This part joins a glass fork to the wrist reducer of a robot arm. Datum: the reducer's output face and its axis; z points to the fork.

- Output face: 116 mm across, with a 70 mm pilot 4 mm high, eight M10 threads on a 94 mm circle, the first 22.5 degrees from x, and a diamond locating pin at (47, 0), 7.9 mm across for an 8 mm hole, standing out 9 mm. The pilot does the centring.
- A cable sleeve's collar, 33 mm across, stands 3 mm above the pilot. Round the output face, the reducer's case lies 2 mm lower and doesn't turn with it.
- The link's top lies 1 mm below the output face, outside the reducer. Clear it by at least 4 mm.
- The link has an 8 mm gauge hole 110 mm from the axis. A gauge pin must pass through to it in the zero position, at +y or -y.
- Fork: flat seat, eight M10 screws on a 216 mm circle, the first 22.5 degrees from x, dowels of 10 mm at (108, 0) and 12 mm at (-108, 0), and an M25 x 1.5 socket on the axis.
- Load: 50 kg and 250 N m of tilt.
- Cleanroom; forks are changed often.
- 300 a year.

Forks come and go, so the threads must last. I choose steel C45, turned from a sawn slice and nickel plated against rust. Hub face and pilot bore are turned in one chucking, so the flange runs true.

- **Disc 246 mm across, 18 mm thick overall:** the hub, 124 mm across, stands 5 mm proud and lifts the rim 6 mm clear of the link.
- **Rim 13 mm thick:** 250 N m puts 4 x 250 / (8 x 0.216) = 580 N on the worst fork screw. On a lever of 46 mm that bends the rim with about 20 N/mm2.
- **Counterbores 10.5 mm deep** sink the M10 heads on the inner circle, so the fork lies flat.
- **Centre:** a recess 8 mm deep takes the reducer's pilot and the sleeve's collar, 7 mm together, and leaves 10 mm for the M25 thread.
- **Dowel holes of 10 and 12 mm:** the fork fits one way only.
- Two gauge holes lie at (0, +-110).

CAD program (CadQuery, mm):

```python
"""Fork flange."""

import cadquery as cq

CLOCK_PIN = 8
ZERO_PIN = 8  # a gauge pin passes across each joint with the lift at its lowest, the swivel at 0 and the arms folded
LEAD = 0.8  # lead-in chamfer of seats
CLEAR = {4: 4.5, 5: 5.5, 6: 6.6, 8: 9, 10: 11, 12: 13.5, 16: 17.5}

# the small reducer: elbows and wrists
SMALL_OUTPUT_CIRCLE, SMALL_OUTPUT_SCREW, SMALL_OUTPUT_COUNT = 94, 10, 8
SMALL_PILOT = 70

WRIST_ZERO = 110
FLANGE, FLANGE_HUB, FLANGE_STEP, FLANGE_THICK, FLANGE_RECESS = 246, 124, 5, 18, 8
FORK_CIRCLE = 216  # eight M10 threads, and dowel holes of two sizes, so that a fork fits one way only; the forks bring a low and a high bracket, and so pass each other

rim, hub, pilot = FLANGE / 2, FLANGE_HUB / 2, SMALL_PILOT / 2

flange = (
    cq.Workplane("XZ")
    .polyline([
        (0, FLANGE_RECESS), (pilot, FLANGE_RECESS), (pilot, LEAD), (pilot + LEAD, 0),
        (hub, 0), (hub, FLANGE_STEP), (rim - 1, FLANGE_STEP), (rim, FLANGE_STEP + 1),
        (rim, FLANGE_THICK - 1), (rim - 1, FLANGE_THICK), (0, FLANGE_THICK),
    ])
    .close()
    .revolve(360, (0, 0, 0), (0, 1, 0))
)

flange = (
    flange.faces(">Z").workplane(origin=(0, 0, 0))
    # bores and holes
    .polarArray(SMALL_OUTPUT_CIRCLE / 2, 180 / SMALL_OUTPUT_COUNT, 360, SMALL_OUTPUT_COUNT)
    .cboreHole(CLEAR[SMALL_OUTPUT_SCREW], 18, 10.5)
    # clock
    .pushPoints([(SMALL_OUTPUT_CIRCLE / 2, 0)]).hole(CLOCK_PIN)
    # zeros
    .pushPoints([(0, WRIST_ZERO), (0, -WRIST_ZERO)]).hole(ZERO_PIN)
    # fork threads
    .polarArray(FORK_CIRCLE / 2, 22.5, 360, 8).hole(10)
    # fork dowels
    .pushPoints([(FORK_CIRCLE / 2, 0)]).hole(10)
    .pushPoints([(-FORK_CIRCLE / 2, 0)]).hole(12)
    # socket
    .pushPoints([(0, 0)]).hole(25)
)

result = flange
```
